A fanless servo motor needs a frame, 3,000 a year, that holds the stator, sheds about 38 W and spans 51 mm between two end brackets inside an 80 mm square. From its rear face, with x toward the leads and y up, it takes a 71.96 mm bracket spigot 3 long, a steel stator 72.09 ±0.044 across from 10 to 42 with a lug 4 wide and 1.3 high at 195°, set in retaining compound, and a 69.96 mm spigot 2.5 long in front. Four M4 tie screws run through at (35, -20), (20, 35), (-35, 20) and (-20, -35); three of the encoder cover's M3 screws, at (35, 20), (-35, -20) and (20, -35), end in the rear bracket, 1.4 mm short of the frame; washers and heads up to 11.8 mm across must pass along the corners on a 90 circle; a 7 mm lead enters on x at 8.5, its jacket ending in the wall and its 1.5 mm cores going on, with clamp screws M3 at y = ±14; and an earth lug needs an M3 thread at (-20, 35). It must resist 3.82 N m at 100 °C.

Nearly everything here runs straight through: the square, the hollowed corners, the lug's groove and the screw holes. One extrusion die gives them all, and 6063 conducts heat well. The length is then sawn, faced and bored.

- The corners are hollowed at R6.5 for the 11.8 mm washers. With a 72 mm bore that leaves 2.5 mm of wall there, and 2 mm between the bore and the tie screws' 4.5 mm holes. Three more such holes lie in line with the cover screws, which don't reach them; they only save metal.
- The frame is shrunk on with a mean 0.09 mm. At 100 °C aluminium outgrows steel by about 0.065 mm and 0.025 mm of grip remains. The loosest pairs let go when hot, so there the lug and the compound hold the torque.
- The bore drops to 70 mm at 42 mm from the rear. This step stops the stator and receives the front spigot.
- The lead has an 8 mm hole. Its clamp threads are blind, so no water gets past them. Inside, the stator covers the front 2.5 mm of the hole, so the jacket must end in the wall and the cores pass behind the stator.
- The earth lug lies in a pocket 6.5 mm deep, with a slot into the bore for its wire.

The model, in build123d:

```python
"""Frame."""

import math
from build123d import *

LEAD_IN = 0.5
DRILL_POINT = 140
PITCH = {2.5: 0.45, 3: 0.5, 4: 0.7, 5: 0.8, 6: 1, 10: 1}  # M10 is the fine thread
CLEARANCE = {2.5: 2.9, 3: 3.4, 4: 4.5, 5: 5.5, 6: 7}
SQUARE = 80
MOTOR_PCD = 90
MOTOR_PILOT = 70
FLUTE_RADIUS, FLUTE_EDGE = 6.5, 2
EAR = (35, 20)  # place of a cover screw; the tie screws mirror it
FLANGE_LENGTH = 11
FRAME_LENGTH = 51
SHEET, SHEETS, STACK_FRONT_X = 0.5, 64, -20
STACK = SHEET * SHEETS
STATOR = 72
KEY, KEY_HEIGHT, KEY_PLAY, KEY_ANGLE = 4, 1.3, 0.3, 195  # a lug on the yoke, in a groove of the frame
POWER_X = -53.5
POWER_HOLE = 8
CLAMP_SCREWS = 28
CLAMP_THREAD = 4.3  # blind, so that no water passes the bush
EARTH_POCKET = 7
EARTH_SINK = 6.5
EARTH_SLOT = 5
EARTH_SLOT_LENGTH = 16
FRAME_X = -FLANGE_LENGTH - FRAME_LENGTH
STACK_X = STACK_FRONT_X - STACK


def pinwheel(x, y):
    return [(x, y), (-y, x), (-x, -y), (y, -x)]


def stepped(z, *steps):
    """An outline from z on, through steps of (diameter, end z, chamfer at its start, chamfer at its end)."""
    corners = []
    for d, end, first, last in steps:
        corners += [(d, z, first), (d, end, last)]
        z = end
    return corners


COVER_HOLES, TIE_HOLES = pinwheel(*EAR), pinwheel(EAR[0], -EAR[1])
EARTH_HOLE = COVER_HOLES[1]
FRAME_HOLES = [spot for spot in TIE_HOLES + COVER_HOLES if spot != EARTH_HOLE]
EARTH_THREAD = 6
FRAME_INSIDE = stepped(0, (STATOR, STACK_X + STACK - FRAME_X, LEAD_IN, 0), (MOTOR_PILOT, FRAME_LENGTH, 0, LEAD_IN))


def chamfered(corners):
    """The corners of a closed outline, each broken one replaced by two."""
    points = []
    for before, (d, z, *size), after in zip([corners[-1], *corners], corners, [*corners[1:], corners[0]]):
        if not any(size):
            points.append((d, z))
            continue
        for other in (before, after):
            share = abs(size[0]) / math.hypot((other[0] - d) / 2, other[1] - z)
            points.append((d + (other[0] - d) * share, z + (other[1] - z) * share))
    return points


def closed(outside, inside=None):
    return chamfered([*outside, *(inside[::-1] if inside else [(0, outside[-1][1]), (0, outside[0][1])])])


def half_section(outside, inside=None):
    rounded = [corner for corner in outside if sum(corner[2:]) < 0]
    with BuildSketch(Plane.XZ) as section:
        Polygon(*[(d / 2, z) for d, z in closed([corner[:2] if corner in rounded else corner for corner in outside], inside)], align=None)
        for d, z, radius in rounded:
            fillet(section.vertices().sort_by_distance((d / 2, z))[0], -radius)
    return section.sketch


def bore_section(inside):
    """What a bore takes out of a piece that isn't round outside."""
    mouth = max(corner[0] for corner in inside) + 4
    ends = [(mouth, inside[0][1]), (mouth, inside[-1][1])]
    return half_section(closed(ends, inside)[:1:-1])


def fluted_square(flute=FLUTE_RADIUS):
    """The motor's section: a square whose corners are hollowed round the mounting screws."""
    with BuildSketch() as outline:
        Rectangle(SQUARE, SQUARE)
        with PolarLocations(MOTOR_PCD / 2 + (SQUARE / 4 - flute) * math.sqrt(2), 4, 45, rotate=False):
            RectangleRounded(SQUARE / 2, SQUARE / 2, flute, mode=Mode.SUBTRACT)
        fillet(outline.vertices().filter_by(lambda corner: max(abs(corner.X), abs(corner.Y)) > SQUARE / 2 - 0.01), FLUTE_EDGE)
    return outline.sketch


def drill_depth(size, thread):
    return thread + 2.5 * PITCH[size]


def drill_tip(d):
    return d / 2 / math.tan(math.radians(DRILL_POINT / 2))


def tapped_hole(size, thread):
    """A blind tapped hole from z = 0 down, with the tap drill's run-on and point."""
    core, depth = size - PITCH[size], drill_depth(size, thread)
    with BuildPart() as hole:
        revolve(half_section([(core, -depth), (core, -thread), (size, -thread), (size, 0)], [(0, -depth - drill_tip(core)), (0, 0)]))
    return hole.part


def facing_back(z):
    """A rear face, for holes that are drilled toward the front."""
    return Plane((0, 0, z), x_dir=(1, 0, 0), z_dir=(0, 0, -1))


def from_back(points):
    return [(x, -y) for x, y in points]


def far_side(x, z, y=0):
    """A face on the far side; its own x runs along the piece's Y."""
    return Plane((x, y, z), x_dir=(0, 1, 0), z_dir=(1, 0, 0))


def frame_section(bore):
    """The extrusion, with the groove for the yoke's lug."""
    reach = STATOR / 2 + KEY_HEIGHT + KEY_PLAY
    with BuildSketch() as section:
        add(fluted_square())
        Circle(bore / 2, mode=Mode.SUBTRACT)
        with PolarLocations(reach / 2, 1, KEY_ANGLE):
            RectangleRounded(reach, KEY + KEY_PLAY, LEAD_IN, mode=Mode.SUBTRACT)
        with Locations(*FRAME_HOLES):
            Circle(CLEARANCE[4] / 2, mode=Mode.SUBTRACT)
    return section.sketch


with BuildPart() as frame:
    extrude(frame_section(MOTOR_PILOT - 1), amount=FRAME_LENGTH)
    revolve(bore_section(FRAME_INSIDE), mode=Mode.SUBTRACT)
    with BuildSketch():
        with Locations(EARTH_HOLE):
            Circle(EARTH_POCKET / 2)
            SlotCenterPoint((EARTH_SLOT_LENGTH / 2, 0), (EARTH_SLOT_LENGTH, 0), EARTH_SLOT)
    extrude(amount=EARTH_SINK, mode=Mode.SUBTRACT)
    with Locations(facing_back(EARTH_SINK)), Locations(*from_back([EARTH_HOLE])):
        add(tapped_hole(3, EARTH_THREAD), mode=Mode.SUBTRACT)
    with Locations(far_side(SQUARE / 2, POWER_X - FRAME_X)):
        Hole(POWER_HOLE / 2, SQUARE / 4)
        with GridLocations(CLAMP_SCREWS, 0, 2, 1):
            add(tapped_hole(3, CLAMP_THREAD), mode=Mode.SUBTRACT)

result = frame.part
```
